Jaw for a two-jaw air gripper; two face each other, pivots 30 mm apart; 8,000 a year, under 5 g. Datum: pivot axis, x to the tip, y outward.

- Pivot: bronze bush, 4.55 × 10.2, pressed in, in a 10.6 mm slot. Swing: 8° open to 2° past parallel.
- Piston: 108 N outward at x −19, on a hardened steel channel, 8 × 5 mm, moulded in. Its crown is at y −1.31, its end at x −22.5.
- Finger: M3 screws at x 10 and 20, 3 mm dowel at 15. Grip 64 N at x 25, or 40 N at x 40.
- Other jaw: both must turn equally and oppositely, within 0.01 rad.
- Spring cap: 16 N forward at y −15, flat face at x −3.9 when parallel.
- Stop: x −3.3, y −9.25 when shut.
- Room: finger within y −2.5 to 7, tip by x 30.

One moulding should serve both sides. So the inward arm has a gear tooth over half its width and the matching notch over the other half; turned over, the jaw meshes with its twin. Pitch radius 15 mm, module 1.5 and 0.15 mm backlash give 0.01 rad. A heel of R6 under the notch meets the spring cap on the centre line.

Glass-filled nylon keeps the mass down. The finger seat is 10 × 5.5 mm, with both faces square for fingers. With 40 N at x 40, the end of the R2.5 root fillet sees 26 MPa nominal, and the first screw hole up to 36 MPa. Both need a fatigue test.

Two grooves in the outer face and two pockets under the arm even out the walls. The groove floors arch over the hub and run out at 30°, so no step weakens the finger's root. Raised lands, 8 mm across and 0.1 mm high, take the side thrust.

The part in CadQuery (millimetres):

```python
"""Jaw. Both jaws are this one moulding, turned over. The tail plate is moulded in."""

from math import acos, cos, hypot, pi, radians, sin, tan
import cadquery as cq

DRAFT = 0.5  # degrees, on moulded walls
BREAK = 0.3  # lead-in chamfers
FLOOR_R = 0.4  # in the corners of moulded pockets
BODY_W = 40
EDGE_R = 0.8
PIVOT_X, PIVOT_Y = 35, 15
BORE_X = 16
M3_CLEAR = 3.4
OPEN, OVERCLOSE = 8, 2  # degrees each side of parallel
JAW_W, JAW_T = 10, 5.5
FINGER_L, TAIL_L = 25, 22
JAW_EDGE_R, TAIL_CORNER_R = 0.3, 1
FINGER_ROOT_R = 2.5  # between finger seat and arm: 44 MPa in the fillet at 7 bar, after friction and spring
DOWEL_X, DOWEL_D, FINGER_PITCH = 15, 3, 5  # an ISO 2338 dowel between two M3 screws
GROOVE_FROM, GROOVE_STEP, GROOVE_TO = -20, -13.2, 6.4
GROOVE_W, RIB_W, GROOVE_R, GROOVE_SHALLOW = 2.4, 1.2, 1.6, 1.3
GROOVE_DEEP, HUB_R = 4, 3.6  # floors of the grooves
RUN_OUT, RUN_OUT_R, GROOVE_END = 30, 2, 0.3  # past the hub they rise at this slope to this depth, so the finger's root has no step
GROOVE_CORNER_R, GROOVE_FLOOR_R = 0.5, 0.3  # beside the middle rib, and round the front ends of the floors
ARM_TOP = 5.2  # level with the housing's front when the jaw is open
ARM_UNDER, TAIL_ROOT_R = 3, 3.5
HEEL_UNDER, HEEL_R = 3.9, 6  # crown under the arm's end: the spring bears here, on the centre line
ARM_CORE_Y, ARM_CORE_L, ARM_CORE_DEPTH = -7.6, 6.4, 4.8  # evens the arm's wall, from its underside
LAND_D, LAND_H = 8, 0.1  # thrust land round the pivot
MODULE, PRESSURE_ANGLE, BACKLASH = 1.5, 25, 0.15  # involute teeth; the play lets a gripped part float 0.06 each way at the tips
TOOTH_TIP_R, TOOTH_ROOT_R = 16.5, 13  # they leave the stepped joint on the front
TOOTH_TURN, TOOTH_FILLET = -1, 0.5  # turned toward the base, so that both sides of the notch bear an off-centre grip at about 30 MPa
TOOTH_RELIEF = 0.25  # each row of teeth stands back from the middle plane
BUSH_SEAT_D = 4.5
PLATE_T, PLATE_W, PLATE_FOOT = 0.46, 5, 3.3
PLATE_L, PLATE_BEND_R = 8, 0.7
CROWN_R, CROWN_H = 5, 0.35  # it meets the piston along a line, at 290 MPa at most, and keeps the lever level
FOOT_SLOPE, TAB_SLOPE = OPEN + 3, OVERCLOSE + 3  # the flanks stay clear of the piston over the whole swing
PLATE_TAB, PLATE_KEY_D, PLATE_KEY_AT = 4.3, 1.2, 3  # keyed anchor inside the tail
LUG_AT, LUG_L, LUG_H, LUG_GRIP = 5.2, 1.5, 1.9, 0.6  # notches left by the mould's lugs, which hold the plate down
LEVER = PIVOT_X - BORE_X
JAW_OUT = BODY_W / 2 - PIVOT_Y
JAW_IN = JAW_OUT - JAW_T
TEETH = 2 * PIVOT_Y / MODULE  # of the whole wheel that each arm is a piece of
BUSH_L = JAW_W + 2 * LAND_H
CROWN_AT = TAIL_L + PLATE_T - LEVER
CROWN_Y = JAW_IN - CROWN_H - PLATE_T
PLATE_ON_JAW = (-TAIL_L - PLATE_T, CROWN_Y, 0)


def plate_face(x, slope, inset=0):
    """How high a flank of the tail plate, or a plane inset from it, lies over the crown; the slope is negative toward the foot."""
    a = radians(slope)
    return CROWN_R - (CROWN_R - inset) / cos(a) + (x - CROWN_AT) * tan(a)


def tooth(gap=False):
    """One involute tooth, or the gap between two, pointing along -y; its pitch circle touches the gripper's centre line."""
    alpha = radians(PRESSURE_ANGLE)
    base_r = PIVOT_Y * cos(alpha)
    radii = [base_r + (TOOTH_TIP_R + BREAK - base_r) * (step / 6) ** 2 for step in range(7)]

    def flank(r, side):
        roll = acos(min(base_r / r, 1))
        half = (pi * MODULE - BACKLASH) / (4 * PIVOT_Y) + (tan(alpha) - alpha) - (tan(roll) - roll)
        half = pi / TEETH - half if gap else half
        return (side * r * sin(half), -r * cos(half))

    shape = cq.Workplane("XY").lineTo(*flank(base_r, -1))
    for middle in (1, 3, 5):
        shape = shape.threePointArc(flank(radii[middle], -1), flank(radii[middle + 1], -1))
    shape = shape.lineTo(*flank(radii[-1], 1))
    for middle in (5, 3, 1):
        shape = shape.threePointArc(flank(radii[middle], 1), flank(radii[middle - 1], 1))
    return shape.close().extrude(JAW_W / 2).rotate((0, 0, 0), (0, 0, 1), TOOTH_TURN)


def tooth_wheel(notched):
    """The wheel that bounds the arm's end, with one tooth or one notch."""
    root = cq.Workplane("XY").circle(TOOTH_ROOT_R).extrude(JAW_W / 2)
    tip = cq.Workplane("XY").circle(TOOTH_TIP_R).extrude(JAW_W / 2)
    if notched:
        wheel = tip.cut(tooth(gap=True).cut(root))
    else:
        wheel = root.union(tooth().intersect(tip))
    return (
        wheel.edges("|Z")
        .filter(lambda e: e.Center().y < -1 and abs(hypot(e.Center().x, e.Center().y) - TOOTH_ROOT_R) < 0.01)
        .fillet(TOOTH_FILLET)
    )


def jaw_outline(notched, taper=0):
    """Finger seat, tail and inward arm, half the jaw's width high. The arm ends in a tooth, or in a notch with the spring's heel under it."""
    top = ARM_TOP / cos(radians(OPEN))
    past = TOOTH_TIP_R + 1  # beyond the arm's end

    # both ends, the tail's inner face and the arm's underside take the taper
    walls = (
        cq.Workplane("XY")
        .moveTo(-TAIL_L, JAW_OUT + 1)
        .lineTo(-TAIL_L, JAW_IN)
        .lineTo(-ARM_UNDER - TAIL_ROOT_R, JAW_IN)
        .tangentArcPoint((-ARM_UNDER, JAW_IN - TAIL_ROOT_R), relative=False)
        .lineTo(-ARM_UNDER, -past)
        .lineTo(FINGER_L, -past)
        .lineTo(FINGER_L, JAW_OUT + 1)
        .close()
        .extrude(JAW_W / 2, taper=taper)
    )
    if notched:
        heel = cq.Workplane("XY").center(HEEL_R - HEEL_UNDER, -PIVOT_Y).circle(HEEL_R).extrude(JAW_W / 2)
        walls = walls.union(heel)

    # the outer face, the finger seat, the arm's front and the teeth are square
    root_x = top + JAW_IN * tan(radians(OPEN))
    square = (
        cq.Workplane("XY")
        .polyline([
            (-TAIL_L - 1, JAW_OUT),
            (-TAIL_L - 1, -past),
            (top - past * tan(radians(OPEN)), -past),
            (root_x, JAW_IN),
            (FINGER_L + 1, JAW_IN),
            (FINGER_L + 1, JAW_OUT),
        ])
        .close()
        .extrude(JAW_W / 2)
        .edges(cq.selectors.NearestToPointSelector((root_x, JAW_IN, JAW_W / 4)))
        .fillet(FINGER_ROOT_R)
    )
    beam = cq.Workplane("XY").box(60, 2 * JAW_OUT + 2, JAW_W / 2, centered=(True, True, False))
    return walls.intersect(square.intersect(tooth_wheel(notched).union(beam)))


def jaw_half(notched):
    """One half of the jaw's width. Both faces of the finger seat, the arm's front and the teeth are square, the other walls drafted."""
    half = jaw_outline(notched, DRAFT)
    half = half.faces("<X").edges(">Z").fillet(TAIL_CORNER_R)
    half = (
        half.faces(">X or >Y")
        .edges()
        .filter(lambda e: e.Center().z > 1 and e.Center().y > 0)
        .fillet(JAW_EDGE_R)
    )
    overhang = (
        cq.Workplane("XY")
        .center(0, -PIVOT_Y)
        .rect(2 * HEEL_R, 2 * HEEL_R)
        .extrude(TOOTH_RELIEF)
        .cut(jaw_outline(not notched))
    )
    return half.cut(overhang)


def plate_section(inset, top):
    """The tail plate's channel, filled up to this height; with an inset, the room inside it."""
    middle, half = radians(TAB_SLOPE - FOOT_SLOPE) / 2, radians(TAB_SLOPE + FOOT_SLOPE) / 2
    ridge, left, right = CROWN_AT + (CROWN_R - inset) * sin(middle) / cos(half), inset, PLATE_L - inset
    face = [(x, plate_face(x, slope, inset)) for x, slope in ((left, -FOOT_SLOPE), (ridge, TAB_SLOPE), (right, TAB_SLOPE))]
    section = (
        cq.Workplane("XY", origin=(0, 0, -PLATE_W / 2))
        .polyline([*face, (right, top), (left, top)])
        .close()
        .extrude(PLATE_W)
    )
    for (x, y), radius in zip(face, (PLATE_BEND_R + PLATE_T, CROWN_R, PLATE_BEND_R + PLATE_T)):
        section = section.edges(cq.selectors.NearestToPointSelector((x, y, 0))).fillet(radius - inset)
    return section


def jaw_blank():
    """The jaw's skin, with its thrust lands, the pad behind the tail plate and a notch beside each of the plate's edges."""
    spread = 2 * JAW_W / 2 * tan(radians(DRAFT))
    lug = (
        cq.Workplane("XY", origin=(LUG_AT + LUG_L / 2, LUG_H / 2, LUG_GRIP - PLATE_W / 2 - JAW_W / 2))
        .rect(LUG_L + spread, LUG_H + spread)
        .extrude(JAW_W / 2, taper=DRAFT)
        .translate(PLATE_ON_JAW)
    )
    return (
        jaw_half(notched=False)
        .union(jaw_half(notched=True).mirror("XY"))
        .union(cq.Workplane("XY").cylinder(BUSH_L, LAND_D / 2))
        .union(plate_section(PLATE_T / 2, PLATE_FOOT).translate(PLATE_ON_JAW))
        .cut(lug)
        .cut(lug.mirror("XY"))
    )


def groove_cores():
    """Two grooves between three ribs. Their floors step behind the piston, arch over the hub and run out toward the finger seat."""
    ramp_from = GROOVE_TO - (GROOVE_DEEP - GROOVE_END) / tan(radians(RUN_OUT))
    depths = [(GROOVE_FROM, GROOVE_SHALLOW), (GROOVE_STEP, GROOVE_SHALLOW), (GROOVE_STEP, GROOVE_DEEP), (ramp_from, GROOVE_DEEP), (GROOVE_TO, GROOVE_END)]
    floors = (
        cq.Workplane("XY", origin=(0, 0, -JAW_W / 2))
        .polyline([*[(x, JAW_OUT - depth) for x, depth in depths], (GROOVE_TO, JAW_OUT), (GROOVE_FROM, JAW_OUT)])
        .close()
        .extrude(JAW_W)
        .cut(cq.Workplane("XY").cylinder(2 * JAW_W, HUB_R))
    )
    floors = floors.edges("|Z and <Y").fillet(FLOOR_R)
    floors = floors.edges("|Z").filter(lambda e: 0 < e.Center().x < GROOVE_TO - 1).fillet(RUN_OUT_R)

    inner, outer = RIB_W / 2, RIB_W / 2 + GROOVE_W
    groove = (
        cq.Workplane("XZ", origin=(0, JAW_OUT, 0))
        .moveTo(GROOVE_FROM, inner)
        .lineTo(GROOVE_TO - GROOVE_CORNER_R, inner)
        .tangentArcPoint((GROOVE_TO, inner + GROOVE_CORNER_R), relative=False)
        .lineTo(GROOVE_TO, outer - GROOVE_R)
        .tangentArcPoint((GROOVE_TO - GROOVE_R, outer), relative=False)
        .lineTo(GROOVE_FROM + GROOVE_R, outer)
        .tangentArcPoint((GROOVE_FROM, outer - GROOVE_R), relative=False)
        .close()
        .extrude(GROOVE_DEEP, taper=2 * DRAFT)
        .intersect(floors)
    )
    groove = (
        groove.edges()
        .filter(lambda e: e.Center().x > GROOVE_TO - GROOVE_CORNER_R and e.Center().y < JAW_OUT - GROOVE_END)
        .fillet(GROOVE_FLOOR_R)
    )
    return groove.union(groove.mirror("XY"))


def face_cores():
    """What enters the jaw's outer face: the grooves and the finger holes."""
    holes = (
        cq.Workplane("XZ", origin=(0, JAW_OUT, 0))
        .pushPoints([(DOWEL_X, 0)])
        .circle(DOWEL_D / 2)
        .pushPoints([(DOWEL_X - FINGER_PITCH, 0), (DOWEL_X + FINGER_PITCH, 0)])
        .circle(M3_CLEAR / 2)
        .extrude(JAW_T)
    )
    return groove_cores().union(holes)


def arm_cores():
    """Two pockets in the arm's underside, in line with the grooves."""
    core = (
        cq.Workplane("YZ", origin=(-ARM_UNDER, ARM_CORE_Y, (GROOVE_W + RIB_W) / 2))
        .placeSketch(cq.Sketch().rect(ARM_CORE_L, GROOVE_W).vertices().fillet(EDGE_R).reset())
        .extrude(ARM_CORE_DEPTH, taper=2 * DRAFT)
        .faces(">X")
        .edges()
        .fillet(FLOOR_R)
    )
    return core.union(core.mirror("XY"))


def bush_seat():
    """The pivot hole, with a lead-in at each end."""
    r, mouth = BUSH_SEAT_D / 2, BUSH_SEAT_D / 2 + BREAK
    half = [(r, BUSH_L / 2 - (mouth - r)), (mouth, BUSH_L / 2), (0, BUSH_L / 2)]
    return (
        cq.Workplane("XZ")
        .polyline([*[(x, -z) for x, z in reversed(half)], *half])
        .close()
        .revolve(360, (0, 0, 0), (0, 1, 0))
    )


def make_tail_plate():
    """A channel of strip: foot, crowned thrust face and keyed anchor tab. The crown lies on y = 0, the foot's outside on x = 0."""
    over_foot = (
        cq.Workplane("XY")
        .box(CROWN_AT, PLATE_TAB, 2 * PLATE_W, centered=(False, False, True))
        .translate((0, PLATE_FOOT, 0))
    )
    key = cq.Workplane("YZ", origin=(PLATE_L, PLATE_KEY_AT, 0)).circle(PLATE_KEY_D / 2).extrude(-PLATE_T)
    return plate_section(0, PLATE_TAB).cut(plate_section(PLATE_T, PLATE_TAB)).cut(over_foot).cut(key)


jaw = jaw_blank()
for room in (face_cores(), arm_cores(), bush_seat(), make_tail_plate().translate(PLATE_ON_JAW)):
    jaw = jaw.cut(room)

result = jaw
```
